- In a lever hoist's brake, this wheel turns freely when lifting and is blocked by pawls when the load pulls back. Seen from the front, lifting turns it clockwise. Friction rings clamp it from both sides to the shaft's parts.
- It is centred on a boss of 39.8 mm diameter.
- Friction rings: 40.4 mm inside, 65 mm outside; they need flat, smooth faces. Datum: the face of the rear ring.
- Two pawls, 5 mm thick, lie 0.4 to 5.4 mm in front of the datum. They pivot 53 mm from the axis, at 15° and 180°, and their eyes reach in to 42 mm from the axis.
- One pawl may have to hold alone. Four times the rated load puts 403 N m on the wheel, once.
- One shaft turn moves the load 20.2 mm; the load should stay where the hand leaves it.
- Dry, under a cover, -30 to +45 °C; 6,000 a year.

The wheel is a flat part with hard teeth and two friction faces. It is blanked from 20MnCr5 strip, case-hardened, then ground on both faces for the rings.

It has 24 teeth, 15° apart. The pawls stand 165° apart, exactly 11 teeth, so both drop in together. The load can sink at most 15/360 × 20.2 = 0.84 mm before a tooth meets them.

The tooth roots lie at 35 mm radius, outside the rings' 32.5 mm, so the rings bear on unbroken faces. The tips, rounded down from 40.5 to 40.0 mm, clear the pawl eyes by 2.0 mm. The blocking faces are radial and the backs slope, so the pawls ride over them in lifting. But the wheel also fits back to front; then the pawls ride over the backs when the load pulls, and the load falls. Without a mark, nothing tells the two faces apart, so the face at z = 5.6 mm bears the word FRONT, laser-marked after grinding, 1.5 mm high at 34 mm radius. The word starts at 33.25 mm, clear of the rings, which reach 32.8 mm at most when they sit off centre. For marking, the wheel lies in a toothed nest that takes it only this way up. A mark can be overlooked, so once the pawls are on, the fitter turns the wheel by hand: seen from the front, it must turn clockwise and lock the other way.

A pawl bears at about 38 mm radius: 403 N m/0.038 m = 10.6 kN. The tooth's base is 9.1 × 5.6 mm, which gives 207 MPa in shear. With new rings, the 5.6 mm thickness backs the pawl over its full width.

CAD program (FreeCAD, mm):

```python
"""Ratchet wheel."""

import FreeCAD as App
import Part
from FreeCAD import Vector
from math import cos, radians, sin, tan

HUB_D = 40
RATCHET_TEETH, RATCHET_R, RATCHET_ROOT, RATCHET_T = 24, 40.5, 35, 5.6


def polar(r, angle):
    return r * cos(radians(angle)), r * sin(radians(angle))


def outline(corners):
    """A face from corners (x, y, radius)."""
    points = [Vector(x, y, 0) for x, y, r in corners]
    arcs = []
    for i, p in enumerate(points):
        r = corners[i][2]
        u = (points[i - 1] - p).normalize()
        v = (points[(i + 1) % len(points)] - p).normalize()
        half = u.getAngle(v) / 2
        setback = r / tan(half)
        middle = p + (u + v).normalize() * (r / sin(half) - r)
        arcs.append((p + u * setback, middle, p + v * setback))

    edges = []
    for i, arc in enumerate(arcs):
        edges.append(Part.Arc(*arc).toShape())
        edges.append(Part.LineSegment(arc[2], arcs[(i + 1) % len(arcs)][0]).toShape())
    return Part.Face(Part.Wire(edges))


RATCHET = [(*polar(r, 360 * k / RATCHET_TEETH), 0.5) for k in range(RATCHET_TEETH) for r in (RATCHET_R, RATCHET_ROOT)]

wheel = outline(RATCHET).extrude(Vector(0, 0, RATCHET_T))  # the face at z = RATCHET_T is laser-marked FRONT
wheel = wheel.cut(Part.makeCylinder(HUB_D / 2, RATCHET_T))

result = wheel
Part.show(result)
```
